This tub lines a freezer and is foamed into a steel cabinet. Datum: flange front, centre line, floor at the mouth; mm. Across counts to the right, seen from the front. The flange, 732 wide and from -17 to 428 high, slides into grooves made to suit. Steel lies 379.5 to each side, 441.5 up, 478.5 back; leave 50 of foam at sides and top, 45 behind.

Back wall (across, up): 6.3 anchor spigots at ±150, 62; ±228, 70 and 218; ±54, 288; ±280, 71 and 328. Tubes: 2 at 250, 238; 8 at 250, 308. Grommet hole 22 at 150, 248.

Floor (across, deep): 25 ducts at 0 and ±30, 335.5; ±200 and ±232, 384.5. Hose 22 at 0, 393.5.

Left wall: spigots 80 either side of 207.5 deep, 318 up.

A shelf with 150 N rests 176 up, 10 clear of the walls; its 4 mm pegs drop in at ±297, 289.5 deep.

-20 °C, food contact. 100,000 yearly.

A seamless tub of this size suits vacuum forming, in HIPS, which forms easily and stays tough in the cold. The wall is drawn at 1.5 mm, which is its mean after forming. Over the mould and its 940 x 684 mm plate the sheet grows from 0.64 to about 1.48 m², or 2.3 times, so it has to start at 3.5 mm. The flange may come out thicker than 1.5 mm, so measure it on the first tubs before the grooves are made. The mouth is 640 x 384 mm and the tub 429.5 mm deep. That leaves 58 mm of foam at the sides, 56 mm on top and 47.5 mm behind.

All four walls lean 2 degrees so that the tub leaves its mould. Corners are rounded 12 to 15 mm inside, and the mouth 7 mm, to spare the stretched sheet.

One formed rib on each side carries the shelf. It is 26 mm thick at its front and stands 28 mm into the room, so the shelf, 10 mm clear of the wall, overlaps it by 16 to 18 mm. The inner 12 mm are rounded, which leaves a flat seat of 4 to 6 mm for the shelf's rim. The ribs run along the draw and taper 1.5 degrees, so they need no moving mould parts.

The flange is trimmed and all openings are pierced afterwards. Anchor holes are 6.5 mm, and ducts and hose get 0.1 mm of play. The shelf's peg holes are 6 mm.

The part in FreeCAD (millimetres):

```python
"""Freezer liner. z = 0 is the flange's front, and the floor at the mouth lies at y = 1172; seen from the front, x runs to the left."""

from math import cos, radians, sin, tan
import FreeCAD as App
import Part
from FreeCAD import Vector

SHEET = 0.5
RAIL_Z = (1076, 1165)
FREEZER_CHANNEL_Z = (1166, 1600)
LINER_BACK, LINER_DRAFT, LINER_FLANGE_X, LINER_LAP = 430, 2, 366, 10
LINER_R, LINER_SIDE_R, MOUTH_R, TOOL_MARGIN = 15, 12, 7, 150
FREEZER = dict(half=320, floor=1172, ceiling=1556, edges=(RAIL_Z[1] - LINER_LAP, FREEZER_CHANNEL_Z[1]), ribs=(1335,), wall=1.5)
RIB_Y, RIB_T, RIB_OUT, RIB_R, RIB_ROOT_R, RIB_DRAFT = 80, 26, 28, 12, 9, 1.5
DUCT_D = 25
DUCT_PLAY = 0.1
PORT_D = 22
SUPPLY_DUCTS, RETURN_DUCTS = [(x, 336) for x in (-30, 0, 30)], [(x, 385) for x in (-232, -200, 200, 232)]
ANCHOR_HOLE = 6.5
SHELF_PEG_Y, SHELF_PEG_IN, SHELF_PEG_L, SHELF_HOLE_D, SHELF_HOLE_TILT = 290, 13, 4, 6, 30  # a peg under each side drops into a hole in the rib
ICE_AT = (208, 1490)
ICE_SCREWS = (80, 0)
COIL_D = 8
COIL_Z = 1316
HANGER_SCREW = (228, 74)
LINE_X = 250
INLET_Z = 1410
OUTLET_Z = 1480
TROUGH_Z = 1194
SPOUT_Y = 394
SPOUT_L = 20
HOSE_D = 22
TROUGH_SCREWS = [(x, 1234) for x in (-150, 150)]
FAN_Z = 1460
BRACKET_SCREW_X = 54
GRILLE_SCREWS = [(x, z) for x in (-280, 280) for z in (1243, 1500)]
CAPILLARY_D = 2
BOX = (340, 100, 115)
BOX_Z = 985


def slope(angle):
    return tan(radians(angle))


def both(x, *rest):
    return [(-x, *rest), (x, *rest)]


def wall_x(room, y):
    return room["half"] - (y - SHEET) * slope(LINER_DRAFT)


HANGER_SCREWS = [(x, COIL_Z + z) for s in (-1, 1) for x, z in both(HANGER_SCREW[0], s * HANGER_SCREW[1])]
FREEZER_SCREWS = TROUGH_SCREWS + HANGER_SCREWS + both(BRACKET_SCREW_X, FAN_Z) + GRILLE_SCREWS
FREEZER_PORT = (150, 1420)
FREEZER_HOLES = [(*at, ANCHOR_HOLE) for at in FREEZER_SCREWS] + [(LINE_X, INLET_Z, CAPILLARY_D + 0.5), (LINE_X, OUTLET_Z, COIL_D + 0.5), (*FREEZER_PORT, PORT_D)]
DUCT_Z = (BOX_Z + BOX[1] / 2 - 7, FREEZER["floor"] + 13.5)
DUCTS = SUPPLY_DUCTS + RETURN_DUCTS


def rib_top(z, y):
    return z + RIB_T / 2 + (y - RIB_Y) * slope(RIB_DRAFT)


def tapered_block(z0, x0, y0, z1, x1, y1):
    """A block about the z axis, with half sizes x0, y0 at z0 and x1, y1 at z1."""
    wedge = Part.makeWedge(-x0, z0, -y0, -y1, -x1, x0, z1, y0, y1, x1)
    return wedge.rotated(Vector(0, 0, 0), Vector(1, 0, 0), 90)


def liner_form(room, grow=0):
    """The shape that a liner is drawn over, on its base plate; grown by the wall, the liner's outside. z runs into the cabinet."""
    half, floor, ceiling, ribs = (room[key] for key in ("half", "floor", "ceiling", "ribs"))
    deep, rise = LINER_BACK - SHEET + grow, slope(LINER_DRAFT)
    side, tall = half + grow, (ceiling - floor) / 2 + grow

    form = tapered_block(0, side, tall, deep, side - deep * rise, tall - deep * rise)
    form = form.translated(Vector(0, (floor + ceiling) / 2, 0))
    back_edges = [
        e for e in form.Edges
        if e.CenterOfMass.z > deep - 0.01 and abs(e.CenterOfMass.x) < 1
    ]
    form = form.makeFillet(LINER_R + grow, back_edges)
    side_faces = [f for f in form.Faces if abs(f.CenterOfMass.x) > 1]
    side_edges = [e for f in side_faces for e in f.Edges if e.CenterOfMass.z > 1]
    form = form.makeFillet(LINER_SIDE_R + grow, side_edges)

    length = LINER_BACK + 10 - RIB_Y
    spread = length * slope(RIB_DRAFT) - grow
    shrink = (length - grow) * slope(RIB_DRAFT)
    rib = tapered_block(
        RIB_Y - SHEET + grow, RIB_OUT + spread - shrink, RIB_T / 2 + spread - shrink,
        RIB_Y - SHEET + length, RIB_OUT + spread, RIB_T / 2 + spread,
    )
    rib = rib.makeFillet(RIB_R - grow, [e for e in rib.Edges if e.CenterOfMass.z < LINER_BACK])
    for z in ribs:
        for x, y in both(half - RIB_Y * rise, z):
            form = form.cut(rib.translated(Vector(x, y, 0)))

    def at_rib_root(edge):
        """Whether an edge is where a rib meets the side wall or the back."""
        c = edge.CenterOfMass
        on_wall = abs(c.x) > side - c.z * rise - 1
        return c.z > 1 and any(abs(c.y - z) < RIB_T for z in ribs) and (on_wall or c.z > deep - LINER_R)

    form = form.makeFillet(RIB_ROOT_R + grow, [e for e in form.Edges if at_rib_root(e)])

    plate = Part.makeBox(
        2 * (half + TOOL_MARGIN),
        ceiling - floor + 2 * TOOL_MARGIN,
        20,
        Vector(-half - TOOL_MARGIN, floor - TOOL_MARGIN, grow - 20),
    )

    def at_mouth(edge):
        c = edge.CenterOfMass
        return abs(c.z - grow) < 0.01 and abs(c.x) < half + 10 and floor - 10 < c.y < ceiling + 10

    form = form.fuse(plate)
    return form.makeFillet(MOUTH_R - grow, [e for e in form.Edges if at_mouth(e)])


def liner_outside(room):
    """A liner and all within it, trimmed at the flange."""
    low, high = room["edges"]
    trim = Part.makeBox(2 * LINER_FLANGE_X, high - low, 480, Vector(-LINER_FLANGE_X, low, 0))
    return liner_form(room, room["wall"]).common(trim)


liner = liner_outside(FREEZER).cut(liner_form(FREEZER))

# screws, lines and port through the back
for x, z, d in FREEZER_HOLES:
    liner = liner.cut(Part.makeCylinder(d / 2, 15, Vector(-x, z, LINER_BACK - 5 - SHEET)))

# ducts and drain through the floor
down = Vector(0, -1, 0)
for x, y in DUCTS:
    duct = Part.makeCylinder(
        (DUCT_D + DUCT_PLAY) / 2,
        DUCT_Z[1] - DUCT_Z[0] + 5,
        Vector(x, DUCT_Z[1] + 5, y - SHEET),
        down,
    )
    liner = liner.cut(duct)
drain = Part.makeCylinder((HOSE_D + DUCT_PLAY) / 2, SPOUT_L, Vector(0, TROUGH_Z, SPOUT_Y - SHEET), down)
liner = liner.cut(drain)

# the holes for the shelf's pegs; they lean into the room, so that the punch clears the side wall
tilt = radians(SHELF_HOLE_TILT)
for z in FREEZER["ribs"]:
    for s in (-1, 1):
        seat = Vector(
            s * (wall_x(FREEZER, SHELF_PEG_Y) - SHELF_PEG_IN),
            rib_top(z, SHELF_PEG_Y) - SHELF_PEG_L / 2,
            SHELF_PEG_Y - SHEET,
        )
        normal = Vector(-s * sin(tilt), cos(tilt), 0)
        liner = liner.cut(Part.makeCylinder(SHELF_HOLE_D / 2, 12, seat - normal * 5, normal))

# anchors of the ice maker's support, square to the side wall
lean = slope(LINER_DRAFT)
support = Vector(wall_x(FREEZER, ICE_AT[0]), ICE_AT[1], ICE_AT[0] - SHEET)
along = Vector(-lean, 0, 1).normalize()
normal = Vector(-1, 0, -lean).normalize()
for x, y in both(*ICE_SCREWS):
    at = support + along * x + Vector(0, y, 0)
    liner = liner.cut(Part.makeCylinder(ANCHOR_HOLE / 2, 10, at - normal * 6, normal))

result = liner.removeSplitter()
Part.show(result)
```
